The travelling stop in a gripper: a rod's head strikes it from below and the jaws open no further.

- It rides on a vertical M5 spindle that turns but doesn't rise. Turning the spindle must move the block, so the block itself must not turn.
- It hangs in a slot between two flat, hard-anodised cheeks 18.975 mm apart.
- Striking face: a flat steel head 14 mm in diameter, with a 6 mm hole in its centre that clears the spindle.
- With the jaws at full opening, 5.0 mm remains between that head and the bridge above. The block must fit in it.
- Setting range: 16.5 mm downward from there.
- Load: 514 N upward at 8 bar, every cycle.
- -28 to 80 °C, greased at assembly. 300 a year.

The slot's cheeks can stop the block from turning, which saves a key or guide pin. The block is a bar 18.4 mm long and 10 mm wide. Its diagonal is 20.7 mm over the broken edges, more than the slot's width, so it meets the cheeks after a small turn. Along the slot's width it has about 0.3 mm of play on each side and slides freely.

Thickness is a compromise between thread length and room. At 4.7 mm it leaves 0.3 mm under the bridge at full opening, so the stop can be set a little beyond 90°. The M5 thread runs through the full thickness with fine chamfers at both mouths; 514 N shears it at only about 10 MPa.

It is milled from C45, outline and thread from one side, and blackened. Steel suits the repeated blows of the rod's head. Both large faces have 0.3 mm broken edges so that no burr there scrapes the anodised cheeks. The four upright edges are broken by 0.3 mm too: two of them bear on the cheeks whenever the spindle is turned, and sharp ones would score the hard coat.

CAD program (CadQuery, mm):

```python
"""Stop block."""

import cadquery as cq

EDGE, FINE_EDGE = 0.3, 0.15  # broken edges and hole mouths
SLOT_W = 19
SPINDLE = 5
BLOCK_W, BLOCK_L, BLOCK_T = 10, SLOT_W - 0.6, 4.7  # the cheeks keep it from turning

block = (
    cq.Workplane("XY")
    .box(BLOCK_W, BLOCK_L, BLOCK_T, centered=(True, True, False))
    .edges()
    .chamfer(EDGE)  # the upright ones too, as they bear on the cheeks
    .faces(">Z")
    .workplane()
    .hole(SPINDLE)
    .edges("%CIRCLE")
    .chamfer(FINE_EDGE)
)

result = block
```
